A sprung bolt locks the swinging head of a glass lifter; design the bolt itself, 150 a year. It slides in a welded barrel, 36 mm outside. From the barrel's mouth, the bore is 24 mm for 73 mm, then 16.2 mm out to a slanted end, cut at 30°, 88 mm from the mouth on the axis. The plate to be locked is 12 mm thick, starts 1.5 mm in front of the mouth and has 24.5 mm holes, 50 mm from the swing axis. A swung pane loads the lock with 2.2 kN m. A lever with an M8 thread turns the bolt half round, while a 6 mm cross pin climbs the slant, draws it back 15.1 mm at the crest and drops into a notch that parks it at 14 mm. A 6 mm safety bolt enters from the side, 35 mm from the mouth. The spring is 22 mm outside, of 1.6 mm wire with 5 working coils, 30 mm long when fitted.

2.2 kN m on a 50 mm radius puts 44 kN across the nose. At 23.92 mm diameter that is 98 MPa in shear, plus about 210 MPa in bending over the gap. Mild steel would have little left, so I turn it from quenched and tempered 42CrMo4.

The nose stands out 12 mm, so the 14 mm draw takes it fully clear. Behind the mouth, 43 mm of full diameter guides it. A groove 7 mm wide and 18 mm in diameter, centred at 35 mm, takes the safety bolt with half a millimetre each side.

The tail is 16 mm thick for spring and lever. An 18.4 mm collar fits inside the spring and meets the barrel's shoulder after 15.5 mm, before the coils close.

The cross pin's hole is 86.3 mm from the mouth, where the pin rests on the low side of the slant. The lever's thread is at 110 mm, clear of the barrel.

The model, in CadQuery:

```python
"""Swing bolt."""

import math
import cadquery as cq

LOCK_OUT = 12
LOCK_SPRING_L = 30
LOCK_THREAD = 8
SWING_BOLT_D = 24
SWING_GUIDE = 43
SWING_PULL = 15.5
SHOT_Z = 35
SHOT_GROOVE = (18, 7)
HANDLE_D, HANDLE_AT, HANDLE_END = 16, 110, 120
CAM_ANGLE = 30
CAM_Z = 88
CAM_PIN = (6, 28)
SWING_BORE_L, SWING_TAIL_BORE = SWING_GUIDE + LOCK_SPRING_L, HANDLE_D + 0.2
CAM_REST = CAM_Z - SWING_TAIL_BORE / 2 * math.tan(math.radians(CAM_ANGLE)) + CAM_PIN[0] / 2
CENTRE_HOLE = 3.5  # depth


def rod(d, z0, z1):
    return cq.Workplane("XY", origin=(0, 0, z0)).circle(d / 2).extrude(z1 - z0)


def centre_hole(z, way):
    """The conical cutter of a centre hole at height z."""
    return cq.Workplane(
        obj=cq.Solid.makeCone(
            CENTRE_HOLE * math.tan(math.radians(30)), 0, CENTRE_HOLE, cq.Vector(0, 0, z), cq.Vector(0, 0, way)
        )
    )


groove = (
    cq.Workplane("XY", origin=(0, 0, SHOT_Z - SHOT_GROOVE[1] / 2))
    .circle(SWING_BOLT_D / 2)
    .circle(SHOT_GROOVE[0] / 2)
    .extrude(SHOT_GROOVE[1])
)

bolt = (
    rod(SWING_BOLT_D - 0.08, -LOCK_OUT, SWING_GUIDE)
    .cut(groove)
    .union(rod(HANDLE_D + 2.4, SWING_GUIDE, SWING_BORE_L - SWING_PULL))  # stops the pull before the spring is solid
    .union(rod(HANDLE_D, SWING_GUIDE, HANDLE_END))
    .faces("<Z or >Z")
    .edges()
    .chamfer(1)
    .cut(centre_hole(HANDLE_END, -1))
)
for d, z in ((CAM_PIN[0], CAM_REST), (LOCK_THREAD, HANDLE_AT)):
    bolt = bolt.cut(cq.Workplane("YZ", origin=(0, 0, z)).circle(d / 2).extrude(HANDLE_D, both=True))

result = bolt
```
